Design the bearing between a webcam's tilting barrel and its yoke. It turns with the barrel, and its friction holds the tilt. One each side: 200,000 a year.

The barrel is a tube, 47.5 bore and 50 outside. The tilt axis crosses it 3 below its centre line, through a 9.0 hole; a 3.0 hole lies 7 below that one. Along the tilt axis from the camera's middle:
- the arm's flat inner face is at 25.3;
- a 10 mm washer bears at 20.6, pushed outward with 15 N;
- the pin through the middle is 6.9 to 6.96 across;
- the pin's fixed head lies from 18.1 to 16.6, radius 5, with its upper half widened to 7.5. It must stop the barrel 30° down.

A frame inside the barrel locates on the bearing with a slot 17.1 wide. About 30 N·mm of friction is wanted per side. A push at the stop can bring 0.36 N m on one bearing. The barrel must not rock on it, though moulded sizes vary.

Acetal slides well on metal and moulds to close sizes, so one moulding does the whole job.

A saddle 17 mm across lies against the barrel's bore and fills the frame's slot. From it a 9.08 mm sleeve goes through the 9 mm hole with a light press and ends at 25.3 mm, so the arm rubs on the bush and never on the barrel. The 7.18 mm bore leaves the pin free.

Friction acts at both ends. At 0.25, 15 N on mean radii of 4.3 and 4.0 mm gives 31 N·mm.

A peg in the 3 mm hole passes the torque to the barrel. It is oval: 3.08 mm the way the barrel turns, so there is no rocking, and 2.8 mm towards the sleeve, so a small error in spacing does not jam it. The hardest push shears it at 360/7 = 51 N, about 8 MPa.

A collar over the lowest 120°, 4 mm high, meets the head's lug after 30°.

The part in CadQuery (millimetres):

```python
"""Pivot bush. A saddle on the barrel's bore, y up and z inward from the face under the washer, which is 20.6 from the camera's middle. Its peg keys it to the barrel, and the ends of its collar stop the pin's lug."""

import math
import cadquery as cq

FINE_DRAFT = 0.7
PLAY, TIGHT = 0.2, 0.08  # of moulded running fits, and of press fits
BARREL_D = 50
BARREL_BORE = 47.5
ARM_X = 25.3
PIVOT_DROP = 3
TILT_DOWN = 30
PIN_D, PIN_PLAY, PIN_HEAD_D, PIN_HEAD_T, LUG_R = 7, 0.1, 10, 1.5, 7.5
SLEEVE_D, BUSH_X, BUSH_R = 9, 20.6, 8.5
BUSH_PEG_D, BUSH_PEG_DROP, BUSH_PEG_L = 3, 7, 2.1
PLAIN_T = 0.5
SPRING_GAP = 2


def polar(radius, angle):
    return radius * math.cos(math.radians(angle)), radius * math.sin(math.radians(angle))


def sector(inner, outer, start, end):
    middle = (start + end) / 2
    return (
        cq.Workplane("XY")
        .moveTo(*polar(inner, start))
        .lineTo(*polar(outer, start))
        .threePointArc(polar(outer, middle), polar(outer, end))
        .lineTo(*polar(inner, end))
        .threePointArc(polar(inner, middle), polar(inner, start))
        .close()
    )


bore = (
    cq.Workplane("YZ", origin=(0, PIVOT_DROP, BUSH_X))
    .circle(BARREL_BORE / 2)
    .extrude(BARREL_D / 2, both=True)
)
sleeve = cq.Workplane("XY").circle((SLEEVE_D + TIGHT) / 2).extrude(-(ARM_X - BUSH_X))
# the peg is oval: tight the way the head tilts, and free toward the sleeve
peg = (
    cq.Workplane("XY")
    .center(0, -BUSH_PEG_DROP)
    .ellipse((BUSH_PEG_D + TIGHT) / 2, (BUSH_PEG_D - PLAY) / 2)
    .extrude(-BUSH_PEG_L)
)
collar = sector(PIN_HEAD_D / 2 + 0.3, LUG_R + 0.4, 180 + TILT_DOWN, 360 - TILT_DOWN).extrude(
    PLAIN_T + SPRING_GAP + PIN_HEAD_T, taper=FINE_DRAFT
)

bush = (
    cq.Workplane("XY")
    .circle(BUSH_R)
    .extrude(-(BARREL_D / 2 - BUSH_X))
    .intersect(bore)
    .union(sleeve)
    .union(peg)
    .faces("<Z")
    .edges()
    .chamfer(0.2)
    .union(collar)
    .faces("<Z")
    .workplane(origin=(0, 0, 0))
    .hole(PIN_D + PIN_PLAY + TIGHT)
)

result = bush
```
